The thumb works a pipette through this rod: pushing it drives the piston, turning it sets the volume. Heights are from the lower face of the hollow setting screw, at the 10 µL setting.
- Setting screw: drive bore 3.6 × 2.7 mm from height 18 to 25, Ø3.7 above it and Ø4.6 below. The rod turns the screw and slides up to 16 mm down through it.
- Upper stop: a return spring lifts the rod with 3.6 N until it bears on the screw's lower face, which is flat from Ø4.6 to Ø6.4.
- Piston carrier: Ø3.5 end, pushed from 2.0 below the datum.
- Guide in the handle's cap: about Ø3.7, height 81 to 88.
- Button: socket Ø3.44 with flats 1.94 apart, height 110 to 118.6. A loose cap pivots on the rod's end at 119.
- Misuse: 45 N push, 0.3 N·m torque.
- 70% ethanol, 121 °C steam. 20,000 instruments a year, one each.

Stainless 303 resists steam and ethanol and cuts cleanly. Bright drawn bar of 3.5 mm already has the diameter and surface to slide in the guide, so only the ends, groove, knurl and flats are machined.

Flats 2.6 mm apart turn the screw and still slide in its 2.7 mm bore. The drive bore ends 27 mm above the rod's lower end at rest, and the rod sinks 16 mm through it: 43 mm. The flats are 44 mm long, and above them the rod stays round for its guide.

A groove of 2.3 mm diameter near the lower end takes a standard clip, 6 mm across, which meets the screw's face and forms the upper stop. It is the smallest section under the thumb: 45 N / 4.15 mm² = 11 MPa.

At the top, a knurled tang 9 mm long and 2 mm across flats keys the button. It is the weakest part in torsion: 300 N·mm / (0.23 × 3.3 mm × (2 mm)²) is about 100 MPa.

CAD program (build123d, mm):

```python
"""Plunger rod. z counts up from its lower end, which at rest is 2 mm below the setting screw's lower face."""

from build123d import *

ROD_D, ROD_L, ROD_FLATS, FLATS_L, KEY_W, KEY_L, ROD_TAIL = 3.5, 121, 2.6, 44, 2, 9, 2
SMALL_CLIP = (2.3, 6)
CLIP_T = 0.6
CLIP_GROOVE = 0.7
LOW = (Align.CENTER, Align.CENTER, Align.MIN)


def clip_groove(diameter, z, width=CLIP_GROOVE):
    with BuildSketch(Plane.XZ) as groove:
        with Locations((diameter / 2, z)):
            Rectangle(2, width, align=Align.MIN)
    return groove.sketch


with BuildPart() as part:
    Cylinder(ROD_D / 2, ROD_L, align=LOW)
    chamfer(edges().filter_by(GeomType.CIRCLE), 0.3)
    revolve(clip_groove(SMALL_CLIP[0], ROD_TAIL - CLIP_T), Axis.Z, mode=Mode.SUBTRACT)
    for z, length, across in ((0, FLATS_L, ROD_FLATS), (ROD_L - KEY_L, KEY_L, KEY_W)):  # flats drive the screw; a knurled tang keys the button
        with Locations((0, across / 2 + 0.5, z), (0, -across / 2 - 0.5, z)):
            Box(ROD_D, 1, length, align=LOW, mode=Mode.SUBTRACT)

result = part.part
```
